Requirements for the screw that turns a camera head's bronze worm wheel, 200 a year:

- Wheel: 50 teeth, module 1.25, pressure angle 20°, right hand, 65 mm over the teeth. Centre distance 39.25 mm.
- One turn of the wheel for 50 of this part. The head must stay put without current.
- Datum: the middle of the mesh. Two 608 bearings (8 mm bore, inner ring 12.5 mm across) sit at 24 to 31 mm on each side.
- A belt pulley with an 8 mm bore goes on one end. Its hub is from 36 to 43 mm, with a set screw in the middle, and the pulley ends at 52 mm.
- Torque from the belt: 0.84 N m at most, with the motor stalled. In normal use the wheel pushes along the axis with up to 224 N.
- It runs in grease.

A ratio of 50 on a 50-tooth wheel means a single start, and the centre distance leaves a pitch diameter of 2 x 39.25 - 62.5 = 16 mm. The lead angle is then 4.5°, shallow enough for greased steel on bronze to hold the head still.

The thread is 26 mm long. The wheel's teeth dip into it over a chord of 25 mm, so more length would do no work. On both sides the shaft drops to 11 mm, below the thread's 12.9 mm root, which gives the tool a run-out. The same neck ends in a shoulder that bears on the inner ring only.

The journals are a light press fit in the bearings. Beyond the bearing the pulley's end is slightly thinner, so bearing and pulley slide on, and a flat 0.5 mm deep takes the set screw. At 8 mm, 0.84 N m gives 8 MPa in torsion.

I use 42CrMo4, which outwears the bronze wheel. Thread and both journals are turned in one chucking against the tailstock, then the flat is milled.

CAD program (CadQuery, mm):

```python
"""Worm. One start, right hand; at z = 0 the thread's crest points to -x."""

import math
import cadquery as cq

B608 = (8, 22, 7)
LEAD_IN = 0.5
SLIP = 0.02  # off a shaft that slides into a reamed hole
MODULE = 1.25
PRESSURE_ANGLE = 20
WORM_D = 16
WORM_L = 26
WORM_TIP, WORM_ROOT = WORM_D + 2 * MODULE, WORM_D - 2.5 * MODULE
LEAD = math.pi * MODULE
WORM_SPAN, WORM_NECK, WORM_END, SCREW_FLAT = 24, 11, 52, 0.5
PULLEY_Z = 36
PULLEY_HUB = 7


def turn(*corners):
    """Revolves the outline (diameter, z) about z; a third number chamfers that corner."""
    points, outline = [cq.Vector(c[0] / 2, c[1]) for c in corners], []
    for k, (corner, p) in enumerate(zip(corners, points)):
        neighbours = points[k - 1], points[(k + 1) % len(points)]
        outline += [p + (q - p).normalized() * corner[2] for q in neighbours] if len(corner) > 2 else [p]
    return cq.Workplane("XZ").polyline([(p.x, p.y) for p in outline]).close().revolve(360, (0, 0, 0), (0, 1, 0))


def worm_blank():
    d, end, far = B608[0] + 0.006, B608[0] - SLIP, -WORM_SPAN - B608[2]  # the journals are k5
    return turn((0, far), (d, far, LEAD_IN), (d, -WORM_SPAN), (WORM_NECK, -WORM_SPAN), (WORM_NECK, -WORM_L / 2), (WORM_TIP, -WORM_L / 2, 1), (WORM_TIP, WORM_L / 2, 1),
                (WORM_NECK, WORM_L / 2), (WORM_NECK, WORM_SPAN), (d, WORM_SPAN), (d, -far), (end, 3 - far), (end, WORM_END, LEAD_IN), (0, WORM_END))


def worm_gap(d):
    """Width of the worm's groove at a diameter."""
    return LEAD / 2 + (d - WORM_D) * math.tan(math.radians(PRESSURE_ANGLE))


d, turns = B608[0], math.ceil(WORM_L / 2 / LEAD) + 1
helix = cq.Workplane(obj=cq.Wire.makeHelix(LEAD, LEAD, WORM_D / 2))
groove = (
    cq.Workplane("XZ")
    .polyline([(at / 2, s * worm_gap(at) / 2) for at, s in ((WORM_ROOT, -1), (WORM_TIP + 0.4, -1), (WORM_TIP + 0.4, 1), (WORM_ROOT, 1))])
    .close()
    .sweep(helix, isFrenet=True)
)
worm = worm_blank()
for k in range(-turns, turns):
    worm = worm.cut(groove.translate((0, 0, k * LEAD)))
# flat for the pulley's screw
worm = worm.cut(
    cq.Workplane("XY", origin=(d / 2 - SCREW_FLAT, 0, PULLEY_Z)).box(1, d, PULLEY_HUB, centered=(False, True, False))
)

result = worm
```
